Please design the part that carries the needles of a 32 inch circular knitting machine. It turns at 30 rpm in oil and lint. Heights count from its foot.

- 2,400 needles, 0.5 mm thick, each share an upright slot with a 0.2 mm sinker. The stems reach from 403.95 to 407.3 mm radius; their lower ends move between 107 and 117 mm up.
- Fixed cams, from 407.8 mm radius outward, drive the needles by butts 3 mm high, which reach out to 410.8 mm radius. Turning takes up to 1,550 N m, shared by all needles.
- Loops form 204 mm up. The cloth, 734 mm across, hangs down through the middle.
- The foot stands in a recess of 800 mm H7, 4 mm deep, in a ring with eight 9 mm holes on a 774 mm circle, open from below.

It is centred by gauge to 0.05 mm runout. Needles are changed with the cylinder in place. 120 a year.

Needle and sinker together are 0.7 mm thick, so I saw 2,400 slots 0.81 mm wide and 3.5 mm deep into a rim of 407.4 mm radius, which runs 0.4 mm from the cams.

That leaves thin walls: 2π x 403.9 / 2,400 − 0.81 = 0.25 mm at the root. Each needle takes 1,550 / 0.406 / 2,400 = 1.6 N. The cams push at the middle of the butt, 409.3 − 403.9 = 5.4 mm out from the root. Borne by only 3 mm of a wall's height, this bends the root with 1.6 x 5.4 / (3 x 0.25² / 6) = 280 MPa. Hence a tempered rolled ring of 42CrMo4, turned, slotted, then nitrided against wear, but only 0.05 mm deep: a usual case of 0.3 mm would go right through the walls and make them brittle. A jammed needle may still bend a wall.

The slots run from 100 mm up to the top at 198 mm. Below them a waist of 799.88 mm lies deeper than their floors, so the saw runs out freely. The waist has 0.12 mm of play in the recess for centring.

The 744 mm bore widens over the top 43 mm, so the cloth crosses a rim only 10 mm wide. Eight M8 threads in the foot take screws from below.

CAD program (CadQuery, mm):

```python
"""Needle cylinder. Its foot is z = -5, so heights from the foot are 5 more than z."""

import cadquery as cq
from math import cos, radians, sin

EASY = 0.12
LEAD_IN = 1
FEEDS = 96
NEEDLE_R = 32 * 25.4 / 2
NEEDLES_A_FEED = 25  # 24 gauge; all run in one track, for plain and plated jersey
TRICKS = NEEDLES_A_FEED * FEEDS
TRICK_W = 0.81
TRICK_FLOOR, CYLINDER_R, CYLINDER_BORE, CYLINDER_Z0, CYLINDER_TOP = NEEDLE_R - 2.5, NEEDLE_R + 1, 372, -5, 193
CYLINDER_SCREWS = 8
CYLINDER_SCREW_R = 387
CYLINDER_SPIGOT = 800
TRICK_Z = 95


def polar(r, angle, aside=0):
    a = radians(angle)
    return r * cos(a) - aside * sin(a), r * sin(a) + aside * cos(a)


def cylinder_contours():
    """The waist, under the band of tricks, and the bore."""
    waist = (CYLINDER_SPIGOT - EASY) / 2
    return [(waist - LEAD_IN, CYLINDER_Z0), (waist, CYLINDER_Z0 + LEAD_IN), (waist, CYLINDER_TOP)], [(CYLINDER_BORE, CYLINDER_Z0), (CYLINDER_BORE, 150), (394, CYLINDER_TOP)]


def cylinder_holes():
    return (
        cq.Workplane("XY", origin=(0, 0, CYLINDER_Z0))
        .polarArray(CYLINDER_SCREW_R, 0, 360, CYLINDER_SCREWS)
        .circle(8 / 2)
        .extrude(24)
    )


def trick(k, rim=CYLINDER_R):
    return [polar(r, 360 * k / TRICKS, s * TRICK_W / 2) for r, s in ((rim, -1), (TRICK_FLOOR, -1), (TRICK_FLOOR, 1), (rim, 1))]


outside, bore = cylinder_contours()
band = cq.Solid.extrudeLinear(
    cq.Wire.makePolygon([cq.Vector(x, y, TRICK_Z) for k in range(TRICKS) for x, y in trick(k)], close=True),
    [cq.Wire.makeCircle(outside[-1][0], cq.Vector(0, 0, TRICK_Z), cq.Vector(0, 0, 1))],
    cq.Vector(0, 0, CYLINDER_TOP - TRICK_Z),
)

result = (
    cq.Workplane("XZ")
    .polyline(outside + bore[::-1])
    .close()
    .revolve(360, (0, 0), (0, 1))
    .cut(cylinder_holes())
    .union(cq.Workplane(obj=band))
)
```
